Each rack drawer has to carry its type, serial number and load limit on the fixed housing, where a technician sees them when the unit is out of the rack.

The place is the front centre of the housing's top, which is powder-coated steel. Measured back from the housing's front, the flat surface starts at 3 mm, behind a bend. The next unit in the rack sits only 0.8 mm above this surface and may be slid in over it, so nothing may stand higher than 0.4 mm or have an edge that lifts. The text needs 30 x 12 mm. Indoor use, with an occasional wipe with a damp cloth. 3,000 a year.

With 0.4 mm of height to use, a riveted plate is out. A self-adhesive PET film 0.2 mm thick leaves 0.6 mm under the next unit, and it stands a damp cloth better than paper.

The label is 35 x 15 mm, which gives the text a margin of 1.5 mm at top and bottom and 2.5 mm at the ends. Stuck with its centre 11 mm from the front, it starts at 3.5 mm, just behind the bend, so all of it lies on flat metal. The corners have a radius of 1.5 mm, because a square corner is the first thing to peel when something slides across. The outline is simple enough for a steel-rule die.

The part in FreeCAD (millimetres):

```python
"""Label."""

import FreeCAD as App
import Part
from FreeCAD import Vector

LABEL_W = 35
LABEL_L = 15
LABEL_T = 0.2
LABEL_R = 1.5

label = Part.makeBox(
    LABEL_W, LABEL_L, LABEL_T, Vector(-LABEL_W / 2, -LABEL_L / 2, 0)
)
vertical_edges = [
    e
    for e in label.Edges
    if abs(e.Vertexes[0].Z - e.Vertexes[-1].Z) > LABEL_T / 2
]
result = label.makeFillet(LABEL_R, vertical_edges)

Part.show(result)
```
